The body of a small gripper is its cylinder, finger bearing and mount; measured from its rear face, a 20 mm piston at up to 6 bar works between a floor at 40.2 mm and a cap at 9 mm, and its 8 mm rod runs forward through a 12 x 6 mm bush and an 8 x 1.5 mm O-ring to a crosshead, 24.42 mm wide and 9.8 mm thick, that slides between 50.4 and 81.9 mm with 340 N of side thrust. Two upright 3 x 11.8 mm pins in the crosshead, 18 mm apart, drive the 5 mm thick cams of two 10 mm thick fingers; when closed, the cams cross the crosshead's guide faces. The fingers swing out sideways on 4 x 24 mm pins, 69 mm from the rear and 36 mm apart, each locked by an M3 set screw from the side, 9 mm below mid-height. The body takes M5 threads (rear, 38 mm apart; broad faces, 36 apart at 50 mm; one side, 14 apart at 41 mm), 5.5 mm through holes 36 apart at 24 mm, a 21 H9 rear recess, two M5 air fittings, 4 mm round switches and a front cover on two M4 screws 16.5 apart, within 95 x 55 x 30 mm, 1,000 times a year.

Switches need undercut grooves along the cylinder, so the body is an extruded 6063-T6 section, 48 x 26 mm, with four keyhole grooves from the die. The bore's thinnest wall under pressure is 2.05 mm, between a groove and the widened bore at the rear port: 0.6 x 10.5 / 2.05 = 3.1 MPa at 6 bar. The circlip groove leaves only 1.57 mm, but it lies behind the cap's seal.

Bore, bush seat and seal counterbore are all cut from the rear, on one axis. The bore is honed to 20.04 mm, since hard anodising closes it.

A slot 10.1 mm wide crosses the nose and leaves two 7.95 mm cheeks for the finger pins. Behind it, round-ended ways 24.5 mm across take the crosshead's side thrust, and the 10.1 mm height keeps it from turning. Each pin hole ends 1 mm above the lower face, so the pin has a floor; a 2.5 mm hole lets a drift push it out.

The air ports lie 6.5 mm off the middle. On the middle line, the rear one would run into a rear M5 thread.

The part in CadQuery (millimetres):

```python
"""Body. Stations along x count from the outer face of the 2.5 mm front cover, so the rear face is at x = 86; z = 0 is mid-height."""

from math import radians, tan
import cadquery as cq

LENGTH, WIDTH, HEIGHT = 86, 48, 26
PLATE_T = 2.5
EDGE_R = 0.4
SEAM = 0.4  # chamfer round the nose, against the front plate
LEAD = 0.3  # lead-in chamfer of bores, pins and shafts
PITCH = {3: 0.5, 4: 0.7, 5: 0.8}
POINT_ANGLE = 140
MOUTH = 0.2  # chamfer at a tapped or drilled hole
GROOVE_SPAN, GROOVE_MOUTH, GROOVE_D, GROOVE_SINK = 20.5, 3.2, 4.2, 2.5
SLOT_W, SLOT_END = 10.1, 23
PIVOT_X, PIVOT_SPAN, PIVOT_D = 17, 36, 4
PIVOT_DRILL_D, PIVOT_UNREAMED, KNOCK_OUT_D = 3.8, 0.5, 2.5  # each pin stands on a floor, with a hole for a drift
LOCK_M = 3
LOCK_Z = -9
GUIDE_W, POCKET_END, POCKET_R = 24.5, 36.5, 3
WAY_W, WAY_H = 6.4, 12.6
CAM_ROOM_W, CAM_ROOM_END = 34, 31.5  # slot through the guide faces, for the closed cams
MOUNT_M = 5
FACE_TAP_X, FACE_TAP_DEPTH = 36, 10
THROUGH_X, THROUGH_D = 62, 5.5
SIDE_TAP_X, SIDE_TAP_SPAN, SIDE_TAP_DEPTH = 45, 14, 8
REAR_TAP_SPAN, REAR_TAP_DEPTH = 38, 10
PORT_M, PORT_DEPTH = 5, 6
PORT_XS, PORT_Z, DRILLING_D = (47.5, 77), 6.5, 1.5  # front closes, rear opens
BORE = 20
BORE_FLOOR = 45.8
BORE_HONED = BORE + 0.04  # honed first; anodising closes it to the middle of H8
RECESS_D, RECESS_DEPTH = 21, 1.5  # centring recess 21 H9
RECESS_BORED = RECESS_D + 0.05  # anodising closes it by 0.025, to the middle of H9
RAMP_L = 1.5  # 19 degree lead-in for the seals, from the recess's diameter down to the bore
PORT_RELIEF_W, PORT_RELIEF_FLANK = 1.6, 0.9  # keeps the piston seal off the rear drilling's edge on its way in
CLIP_T, CLIP_GROOVE_D, CLIP_GROOVE_W = 1, 22, 1.1  # DIN 472 for a 21 bore
ROD_BUSH_D = 12
ROD_BUSH_L = 6
GLAND_D = 10.5
GLAND_L = 2.3
GLAND_MOUTH_D, GLAND_LEAD_L = 11.1, 0.7
PASSAGE_D = 8.3  # clear of the rod
ROD_BUSH_X = BORE_FLOOR - ROD_BUSH_L
GLAND_X = ROD_BUSH_X - GLAND_L
SCREW_M = 4
SCREW_SPAN = 16.5
SCREW_TAP_DEPTH = 9
CLIP_X = LENGTH - RECESS_DEPTH - CLIP_T
CAP_FLANGE = 1
CAP_FLOAT = 0.2  # end play that lets the circlip in; the air holds the cap against it
STEP_X = CLIP_X - CAP_FLANGE - CAP_FLOAT
PIN_L = 24
PIVOT_DEPTH = (HEIGHT + PIN_L) / 2


def core_d(m):
    return m - PITCH[m]


def point_l(d):
    return d / 2 / tan(radians(POINT_ANGLE / 2))


def drill_depth(m, depth):
    """Full-diameter depth of the tap drill under a thread of that depth."""
    return depth + 2 * PITCH[m]


def tapped_hole(work, m, depth):
    """A blind tapped hole with its chamfer and drill point, at the current points."""
    drilled = drill_depth(m, depth)
    tool = (
        cq.Workplane("XZ")
        .polyline([
            (0, 0), (m / 2 + MOUTH, 0), (m / 2, -MOUTH), (m / 2, -depth),
            (core_d(m) / 2, -depth), (core_d(m) / 2, -drilled), (0, -drilled - point_l(core_d(m))),
        ])
        .close()
        .revolve(360, (0, 0, 0), (0, 1, 0))
        .val()
    )
    return work.cutEach(lambda loc: tool.moved(loc), True)


def body_profile():
    """The extruded section, with its four switch grooves."""
    return (
        cq.Workplane("YZ")
        .rect(WIDTH, HEIGHT)
        .extrude(LENGTH)
        .rarray(GROOVE_SPAN, HEIGHT - 2 * GROOVE_SINK, 2, 2)
        .circle(GROOVE_D / 2)
        .cutBlind(LENGTH)
        .rarray(GROOVE_SPAN, HEIGHT, 2, 2)
        .rect(GROOVE_MOUTH, 2 * GROOVE_SINK)
        .cutBlind(LENGTH)
        .edges("|X")
        .filter(lambda e: abs(e.Center().z) > HEIGHT / 2 - GROOVE_SINK + EDGE_R)
        .fillet(EDGE_R)
    )


def cylinder_wall():
    """Corners (station, diameter) from the rear face to the bore's floor: recess, cap seat, port relief and bore."""
    front, rear = PORT_XS[1] - PORT_RELIEF_W / 2, PORT_XS[1] + PORT_RELIEF_W / 2
    return [(LENGTH, RECESS_BORED + 2 * LEAD), (LENGTH - LEAD, RECESS_BORED), (STEP_X, RECESS_BORED), (STEP_X - RAMP_L, BORE_HONED),
            (rear + PORT_RELIEF_FLANK, BORE_HONED), (rear, RECESS_BORED), (front, RECESS_BORED), (front - RAMP_L, BORE_HONED), (BORE_FLOOR, BORE_HONED)]


def gland_wall():
    """Corners from the bore's floor forward: the seats of rod bush and rod seal."""
    return [(BORE_FLOOR, ROD_BUSH_D + 2 * LEAD), (BORE_FLOOR - LEAD, ROD_BUSH_D), (ROD_BUSH_X, ROD_BUSH_D),
            (ROD_BUSH_X, GLAND_MOUTH_D), (ROD_BUSH_X - GLAND_LEAD_L, GLAND_D), (GLAND_X, GLAND_D)]


NOSE = cq.Workplane(cq.Plane((PLATE_T, 0, 0), (0, 1, 0), (-1, 0, 0)))
REAR = cq.Workplane(cq.Plane((LENGTH, 0, 0), (0, 1, 0), (1, 0, 0)))
TOP = cq.Workplane(cq.Plane((0, 0, HEIGHT / 2), (1, 0, 0), (0, 0, 1)))
BOTTOM = cq.Workplane(cq.Plane((0, 0, -HEIGHT / 2), (1, 0, 0), (0, 0, -1)))
NEAR = cq.Workplane(cq.Plane((0, -WIDTH / 2, 0), (1, 0, 0), (0, -1, 0)))
FAR = cq.Workplane(cq.Plane((0, WIDTH / 2, 0), (1, 0, 0), (0, 1, 0)))

body = (
    cq.Workplane("YZ", origin=(PLATE_T, 0, 0))
    .rect(WIDTH, HEIGHT)
    .extrude(LENGTH - PLATE_T)
    .faces("<X")
    .edges()
    .chamfer(SEAM)
    .intersect(body_profile())
)

# finger slot, crosshead pocket with its ways, and cam room
body = body.copyWorkplane(NOSE).rect(WIDTH, SLOT_W).cutBlind(PLATE_T - SLOT_END)
body = body.faces("<X").edges("|Y").filter(lambda e: abs(e.Center().z) < SLOT_W).chamfer(LEAD)
body = body.copyWorkplane(NOSE).rect(GUIDE_W - WAY_W, SLOT_W).cutBlind(PLATE_T - POCKET_END)
body = (
    body.copyWorkplane(NOSE)
    .rarray(GUIDE_W - WAY_W, 1, 2, 1)
    .rect(WAY_W - 2 * POCKET_R, WAY_H - 2 * POCKET_R)
    .offset2D(POCKET_R)
    .cutBlind(PLATE_T - POCKET_END)
)
body = body.copyWorkplane(NOSE).slot2D(CAM_ROOM_W, 2 * POCKET_R).cutBlind(PLATE_T - CAM_ROOM_END)

# cylinder, seats in the dividing wall, rod passage and circlip groove
corners = [(LENGTH, 0), *cylinder_wall(), *gland_wall(), (GLAND_X, PASSAGE_D), (POCKET_END + LEAD, PASSAGE_D),
           (POCKET_END, PASSAGE_D + 2 * LEAD), (POCKET_END, 0)]
body = body.cut(
    cq.Workplane("XY").polyline([(x, d / 2) for x, d in corners]).close().revolve(360, (0, 0, 0), (1, 0, 0))
)
body = body.cut(
    cq.Workplane("YZ", origin=(CLIP_X + CLIP_T - CLIP_GROOVE_W, 0, 0)).circle(CLIP_GROOVE_D / 2).extrude(CLIP_GROOVE_W)
)

# broad faces: pivots and mounting holes
pivots, throughs, face_taps = (
    [(x, -PIVOT_SPAN / 2), (x, PIVOT_SPAN / 2)] for x in (PIVOT_X, THROUGH_X, FACE_TAP_X)
)
body = (
    body.copyWorkplane(TOP)
    .pushPoints(pivots)
    .cskHole(PIVOT_D, PIVOT_D + 2 * MOUTH, 90, PIVOT_DEPTH - PIVOT_UNREAMED)
    .pushPoints(pivots)
    .hole(PIVOT_DRILL_D, PIVOT_DEPTH)
    .pushPoints(pivots)
    .hole(KNOCK_OUT_D, HEIGHT)
)
for face in (TOP, BOTTOM):
    body = (
        body.copyWorkplane(face)
        .pushPoints(throughs)
        .cskHole(THROUGH_D, THROUGH_D + 2 * MOUTH, 90, HEIGHT / 2)
        .pushPoints(face_taps)
        .cskHole(MOUNT_M, MOUNT_M + 2 * MOUTH, 90, FACE_TAP_DEPTH)
        .pushPoints(face_taps)
        .hole(core_d(MOUNT_M), HEIGHT / 2)
    )

# narrow sides: set screws, mounting holes and air ports
for face, y in ((NEAR, LOCK_Z), (FAR, -LOCK_Z)):
    body = (
        body.copyWorkplane(face)
        .pushPoints([(PIVOT_X, y)])
        .cskHole(LOCK_M, LOCK_M + 2 * MOUTH, 90, (WIDTH - PIVOT_SPAN) / 2)
    )
side_taps = [(SIDE_TAP_X, -SIDE_TAP_SPAN / 2), (SIDE_TAP_X, SIDE_TAP_SPAN / 2)]
body = tapped_hole(body.copyWorkplane(NEAR).pushPoints(side_taps), MOUNT_M, SIDE_TAP_DEPTH)
ports = [(x, -PORT_Z) for x in PORT_XS]
body = tapped_hole(body.copyWorkplane(FAR).pushPoints(ports), PORT_M, PORT_DEPTH)
body = body.copyWorkplane(FAR).pushPoints(ports).hole(DRILLING_D, WIDTH / 2)

# end faces
body = tapped_hole(body.copyWorkplane(NOSE).rarray(1, SCREW_SPAN, 1, 2), SCREW_M, SCREW_TAP_DEPTH)
body = tapped_hole(body.copyWorkplane(REAR).rarray(REAR_TAP_SPAN, 1, 2, 1), MOUNT_M, REAR_TAP_DEPTH)

result = body
```
